Beside a robot's knee, a cable hangs in a free loop so that it bends and doesn't twist. This part holds one end of the loop off the wall.

Datum: the wall's face, midway between two screw holes 10 mm apart.

- Cable: 4.5 mm round. It runs parallel to the wall, in line with the two holes, 32 mm off the face.
- It must leave either end without a kink. The knee moves through 145°, and the cable swings with every step.
- The cable is threaded before its plug goes on. It is tied down on both sides of the loop, so this part needn't keep it from sliding.
- Two 2.9 mm tapping screws come through the wall and reach 6.5 mm beyond its face.
- A snagged cable may pull with 20 N in any direction.
- Dry, indoors; no sharp edges near the cable.
- Eight a year.

Eight a year, with a flared eye at the end of a stalk: that suits printing in PA12 powder. It is printed with the eye's axis upright, which keeps the hole round. The hole can still come out 0.3 mm tight, which would leave the cable no play, so a 4.8 mm drill is run through it afterwards.

The eye is 4.8 mm for the 4.5 mm cable, so the cable is guided but can still be threaded. It is 18 mm long, which sets the cable's direction before the loop begins. Both mouths are rounded to 2 mm, so the swinging cable rolls off a curve. The eye's outside is 10.5 mm, which leaves nearly 3 mm of wall for that rounding.

The stalk is a plain web, 18 × 8 mm. Its weak direction is across the 8 mm: 20 N at 32 mm gives 640 / 192 = 3.3 MPa, little for PA12.

Two pilot holes, 2.3 mm wide and 8 mm deep, take the tapping screws straight into the foot. Two screws in line keep the eye from turning. No insert or flange is needed.

The part in CadQuery (millimetres):

```python
"""Cable post."""

import cadquery as cq

BUS_D = 4.5
POST_LENGTH = 18
POST_WEB = 8
POST_FLARE = 2
BUS_POST = 32

# pilot holes for tapping screws
PILOT_D = 2.3
SCREW_LENGTH, GRIP, SPARE = 9.5, 3, 1.5
POST_BOLTS = [(x, 0) for x in (-5, 5)]

d = BUS_D
height = BUS_POST

half, eye, outside = POST_LENGTH / 2, d + 0.3, d + 6

rod = cq.Workplane("YZ", origin=(0, 0, height)).circle(outside / 2).extrude(half, both=True)
bore = cq.Workplane("YZ", origin=(0, 0, height)).circle(eye / 2).extrude(half, both=True)
pilots = (
    cq.Workplane("XY")
    .pushPoints(POST_BOLTS)
    .circle(PILOT_D / 2)
    .extrude(SCREW_LENGTH + SPARE - GRIP)
)

post = (
    cq.Workplane("XY")
    .rect(POST_LENGTH, POST_WEB)
    .extrude(height)
    .union(rod)
    .cut(bore)
    .edges("%CIRCLE")
    .edges(cq.selectors.RadiusNthSelector(0))
    .fillet(POST_FLARE)
    .cut(pilots)
)

result = post
```
